Design a propeller that lifts while turning anticlockwise, seen from above. It should give about 39 g at 4,800 rpm to hover and 62 g at 6,000 rpm, for no more than 7.8 mN m.

It drops over a square drive, 3.5 mm across flats with 0.5 mm corners, 13 mm tall and tapering 0.6 degrees a side, and is held by one 1.4 mm pan-head screw, 6 mm long, into the drive's top. The next rotor's axis is 138 mm away and carries a propeller of the same diameter. A motor tower beside the shaft rises 4.3 mm above the propeller's underside, out to 19.2 mm radius.

Children will fly it into walls and furniture. Two per aircraft plus spares, so at least 200,000 a year.

Thrust is cheapest from a large, slow disc, so I take 130 mm, which leaves 8 mm between neighbouring tip circles. Two blades are injection moulded in polypropylene, because it bends in a crash where a stiffer plastic would chip.

The chord is widest, about 22 mm, at a third of the radius, where the blade stands at 28 degrees. It flattens to about 14 degrees near the tip, because the outer blade moves faster. Thickness falls from 3 mm in the hub to about 0.85 mm outside, with 0.55 mm lands at the edges so that they fill and aren't sharp.

The hub is 19 mm tall and carries the blades near its top, clear of the motor tower. Its square socket has 0.1 mm of play on the drive. A 1.1 mm floor above takes the screw, whose head sits in a recess. Thrust and torque are estimates until a blade has been on a balance.

The model, in CadQuery:

```python
"""Propeller CCW."""

import math
import cadquery as cq

FINE_DRAFT = 0.6  # degrees a side, in the socket for the drive
PLAY = 0.2
KEY_LENGTH = 13
SQUARE_FLATS, SQUARE_CORNER = 3.5, 0.5  # hexagon on clockwise rotors, square on the others: neither takes the wrong propeller
HUB_D = 6.8
HUB_HEIGHT = 19
HUB_FLOOR = 1.2
PROP_SCREW_CLEAR = 1.6
PROP_HEAD_ROOM = 3.1
BLADE_ROOT = ((1.8, 2.3, -1.5, -2.3, -2.7, 3), (6, 3.6, -0.9, -3.9, -3.9, 2.4), (11, 4.2, -0.6, -6.3, -5.5, 1.6), (16.5, 4.5, -0.5, -10, -7.9, 1.2), (22, 4.7, -0.5, -14.4, -10.8, 1.05))
BLADE_OUTER = (BLADE_ROOT[-1], (34, 4.9, -0.5, -11.9, -8.5, 0.95), (46, 5.1, -0.5, -9.4, -6.2, 0.9), (58, 5.2, -0.5, -6.9, -3.9, 0.85))
BLADE_TIP = (BLADE_OUTER[-1], (61.5, 5, -0.6, -6.1, -3.3, 0.85), (63.7, 3.8, -0.9, -5.2, -2.9, 0.85), (65, 1.4, -1.4, -3.4, -2.4, 0.8))
BLADE_EDGE, BLADE_CAMBER = 0.55, 0.05


def tan(degrees):
    return math.tan(math.radians(degrees))


def blade_section(x, y_lead, z_lead, y_trail, z_trail, thickness):
    """A cambered section with a land at each edge."""
    chord = y_lead - y_trail
    crest_y = y_lead - 0.45 * chord
    crest_z = z_lead + 0.45 * (z_trail - z_lead) + BLADE_CAMBER * chord
    land = BLADE_EDGE / 2
    belly = thickness / 2 * math.hypot(chord, z_lead - z_trail) / chord
    return (
        cq.Workplane("YZ", origin=(x, 0, HUB_HEIGHT))
        .moveTo(y_lead, z_lead + land)
        .threePointArc((crest_y, crest_z + belly), (y_trail, z_trail + land))
        .lineTo(y_trail, z_trail - land)
        .threePointArc((crest_y, crest_z - belly), (y_lead, z_lead - land))
        .close()
        .val()
    )


def blade_part(rows):
    return cq.Workplane(obj=cq.Solid.makeLoft([blade_section(*row) for row in rows]))


blade = blade_part(BLADE_ROOT).union(blade_part(BLADE_OUTER)).union(blade_part(BLADE_TIP))

shoulder = HUB_HEIGHT - 3.5
hub = (
    cq.Workplane("XZ")
    .polyline([
        (0, 0),
        (HUB_D / 2 - shoulder * tan(1), 0),
        (HUB_D / 2, shoulder),
        (HUB_D / 2, HUB_HEIGHT),
        (0, HUB_HEIGHT),
    ])
    .close()
    .revolve(360, (0, 0), (0, 1))
    .faces(">Z")
    .edges()
    .fillet(1.3)
)

# Screw hole, with room for the head above the hub's floor
head_z = KEY_LENGTH + HUB_FLOOR
screw = (
    cq.Workplane("XZ")
    .polyline([
        (0, KEY_LENGTH),
        (PROP_SCREW_CLEAR / 2, KEY_LENGTH),
        (PROP_SCREW_CLEAR / 2, head_z),
        (PROP_HEAD_ROOM / 2, head_z),
        (PROP_HEAD_ROOM / 2 + (HUB_HEIGHT + 1 - head_z) * tan(1), HUB_HEIGHT + 1),
        (0, HUB_HEIGHT + 1),
    ])
    .close()
    .revolve(360, (0, 0), (0, 1))
)

# What carries the torque from an adapter into its propeller
socket_depth = KEY_LENGTH + 0.1
wide = SQUARE_FLATS + PLAY / 2
narrow = wide - 2 * socket_depth * tan(FINE_DRAFT)
mouth = cq.Sketch().rect(wide, wide).vertices().fillet(SQUARE_CORNER)
end = cq.Sketch().rect(narrow, narrow).vertices().fillet(SQUARE_CORNER)
socket = (
    cq.Workplane("XY")
    .placeSketch(mouth, end.moved(cq.Location(cq.Vector(0, 0, socket_depth))))
    .loft(ruled=True)
)

result = (
    hub.union(blade)
    .union(blade.rotate((0, 0, 0), (0, 0, 1), 180))
    .cut(screw)
    .cut(socket)
)
```
